Design the cover that keeps grinding slurry out of a spindle's front bearing. The spindle stands upright and runs at up to 4,000 rpm. Heights count down from the lower face of its housing.

- The shaft has a 125 mm collar from 0 to 38 mm, where the wheel's flange begins. Above 0 the shaft is 106 mm.
- The housing's bore is 140 mm. The bearing's outer ring starts 6 mm inside it and must not be touched.
- The housing has six M6 threads on a 170 mm circle.
- A coolant nozzle stands 99 mm from the axis.
- Purge air at about 0.3 bar comes through a G1/8 elbow, which must sit 15° round from one of the threads.

Water and abrasive fly all round it. Forty a year.

At 4,000 rpm the 125 mm collar runs at 26 m/s, too fast for an ordinary nitrile lip. I seal with a narrow gap and air instead. The cap is turned from 304 hollow bar, which stands the water.

It is 196 mm across, inside the nozzle's 99 mm radius, and 36 mm high, which leaves 2 mm over the wheel's flange. A 5 mm spigot of 139.96 mm centres it in the housing's bore and ends 1 mm short of the bearing ring.

The bore is 125.6 mm, a gap of 0.3 mm round the collar. A chamber 6 mm high spreads the air round the shaft, fed by a 4 mm hole from the G1/8 port. Air leaves downward through an 11 mm long gap, against the slurry. A second groove breaks up the gap toward the bearing. Six M6 heads are sunk 7 mm into the underside, clear of the flange.

The part in build123d (millimetres):

```python
"""Nose cap. z counts up from its underside; the housing's lower face lies at z = 36."""

import math
from build123d import *

CAP_D = 196
CAP_H = 36
HUB_SPIGOT = 60
CAP_CIRCLE = 170
FRONT_BEARING = (90, 140, 24, 14.5, 21)
SEAT_FIT = 0.015
ROTOR_FIT = 0.06
PAIR_SEAT = 0.004
ROTOR_STEP = 0.5
SPIGOT_FIT = 0.02
WHEEL_SHAFT = [(HUB_SPIGOT - SPIGOT_FIT, 8, 2), (125, 38, 0), (106, 6, 2), (90 + PAIR_SEAT, 85, 2), (90, 19, 4), (84, 57, 2),
               (70 + ROTOR_FIT, 80, 2), (70 - ROTOR_STEP + ROTOR_FIT, 82, 2), (60, 75, 2), (50 + SEAT_FIT, 20.5, 2), (50, 15.5, 3)]  # with the width of each undercut
PURGE_Z, PURGE_ANGLE, PURGE_FLAT = 14, 15, CAP_D / 2 - 1  # air port in the nose cap
PITCH = {3: 0.5, 4: 0.7, 5: 0.8, 6: 1, 8: 1.25, 10: 1.5, 12: 1.75, 16: 2, 20: 2.5}  # ISO 261
CLEAR = {3: 3.4, 4: 4.5, 5: 5.5, 6: 6.6, 8: 9, 10: 11, 12: 13.5, 16: 17.5}  # ISO 273
COUNTERBORE = {3: 6.5, 4: 8, 5: 10, 6: 11, 8: 15, 10: 18, 12: 20, 16: 26}  # DIN 974
G18 = (9.728, 0.907)
DOWN = (Align.CENTER, Align.CENTER, Align.MAX)
PX = (1, 0, 0)
PZ = (0, 0, 1)
NZ = (0, 0, -1)


def on(points, way=PZ):
    """Places on a face, their z pointing out of it."""
    return [Location(Plane(point, z_dir=way)) for point in points]


def polar(radius, angle, z=0):
    return (radius * math.cos(math.radians(angle)), radius * math.sin(math.radians(angle)), z)


def bolt_circle(diameter, count, z=0, start=0):
    return [polar(diameter / 2, start + 360 * k / count, z) for k in range(count)]


def drilled(points, way, diameter, depth, point=False):
    """Holes into the face that looks toward way; a blind one ends in the drill's point."""
    with Locations(*on(points, way)):
        Cylinder(diameter / 2, depth, align=DOWN, mode=Mode.SUBTRACT)
        if point:
            with Locations((0, 0, -depth)):
                Cone(0, diameter / 2, 0.3 * diameter, align=DOWN, mode=Mode.SUBTRACT)


def thread_sizes(thread):
    """Major diameter, pitch and tap drill; a plain number is a coarse metric thread."""
    major, pitch = thread if isinstance(thread, tuple) else (thread, PITCH[thread])
    return major, pitch, round(major - pitch, 1)


def tapped(points, way, thread, depth, core_depth=None):
    """Blind threads; the core hole goes three pitches deeper, or on to core_depth."""
    major, pitch, core = thread_sizes(thread)
    drilled(points, way, major, depth)
    drilled(points, way, core, core_depth or depth + 3 * pitch, point=True)


def counterbored(points, way, thread, depth, sink=None):
    drilled(points, way, CLEAR[thread], depth)
    drilled(points, way, COUNTERBORE[thread], sink or thread + 1)


def profile(points, plane=Plane.XZ):
    with BuildSketch(plane) as outline:
        with BuildLine():
            Polyline(*points, close=True)
        make_face()
    return outline.sketch


def stepped(steps, start=0, lead=0):
    """Half section of a stepped round; lead chamfers both ends, and flares them if it is negative."""
    points, z = [], start
    for diameter, length in steps:
        points += [(diameter / 2, z), (diameter / 2, z + length)]
        z += length
    if lead:
        low, high = points[0][0], points[-1][0]
        points = [(low - lead, start), (low, start + abs(lead)), *points[1:-1], (high, z - abs(lead)), (high - lead, z)]
    return profile([(0, start), *points, (0, z)])


flange = WHEEL_SHAFT[1][0]
with BuildPart() as cap:
    revolve(stepped([(CAP_D, CAP_H), (FRONT_BEARING[1] - 0.04, 5)], lead=1), Axis.Z)
    revolve(stepped([(flange + 0.6, PURGE_Z - 3), (flange + 8, 6), (flange + 0.6, 8), (flange + 8, 4), (flange + 0.6, 12)], lead=-0.5), Axis.Z, mode=Mode.SUBTRACT)  # purged labyrinth
    counterbored(bolt_circle(CAP_CIRCLE, 6, start=30 - PURGE_ANGLE), NZ, 6, CAP_H)
    drilled([(CAP_D / 2, 0, PURGE_Z)], PX, 18, CAP_D / 2 - PURGE_FLAT)  # seat of the air fitting
    tapped([(PURGE_FLAT, 0, PURGE_Z)], PX, G18, 9)
    drilled([(PURGE_FLAT, 0, PURGE_Z)], PX, 4, (CAP_D - flange) / 2)

result = cap.part
```
